The rear axle of an underground loader rocks on two large hollow pins, and each pin needs a part that keeps it from turning or creeping out of the frame. The pin is of 42CrMo4; its head, left soft for welding, is 290 mm in diameter and stands 32 mm out of a machined boss face. That boss is 410 mm across and has six M16 threads, 28 mm deep, on a circle of 355 mm. A drive shaft passes through one of the pins, and both parts are to be the same, so the middle must stay open. Friction in the bush can twist the pin with up to 10 kN·m; thrust along the pin is taken by other faces. Twenty a year, in mud and spray.

Twisting is the only real load here, so a flat ring is enough: laser-cut from 25 mm S355, welded to the pin's head and bolted to the boss. Six M16 bolts of class 10.9, each tightened to about 110 kN, hold 6 × 110 × 0.15 × 0.1775 = 17.6 kN·m by friction alone, against the 10 that are asked.

The hole of 290.3 mm slips over the head with just enough room for welding. At 25 mm thick, the ring leaves 7 mm of the head standing out, and the fillet goes into that corner. 42CrMo4 cracks beside a weld that is made cold, so head and ring are preheated to about 250 °C, welded with a low-hydrogen filler and left to cool slowly under a blanket. An M16 × 45 bolt then reaches 20 mm into the thread. The bolt holes are 17.5 mm, which takes up what the weld pulls out of place. The outside is 400 mm, so the ring stays 5 mm inside the boss's edge all round and still has almost 14 mm of steel outside each hole.

The model, in CadQuery:

```python
"""Trunnion flange."""

import cadquery as cq

CLEAR = {8: 9, 10: 11, 12: 13.5, 16: 17.5, 20: 22, 24: 25}
WELD_GAP = 0.3  # a laser-cut hole is this much wider than what is welded into it
FLANGE_T = 25
PIN_STEP = 5
TRUNNIONS = dict(pin=300, flange=400, circle=355, bolts=6)
size = TRUNNIONS

flange = (
    cq.Workplane("XY")
    .circle(size["flange"] / 2)
    .circle((size["pin"] - 2 * PIN_STEP + WELD_GAP) / 2)
    .extrude(FLANGE_T)
    .cut(
        cq.Workplane("XY")
        .polarArray(size["circle"] / 2, 0, 360, size["bolts"])
        .circle(CLEAR[16] / 2)
        .extrude(FLANGE_T)
    )
)

result = flange
```
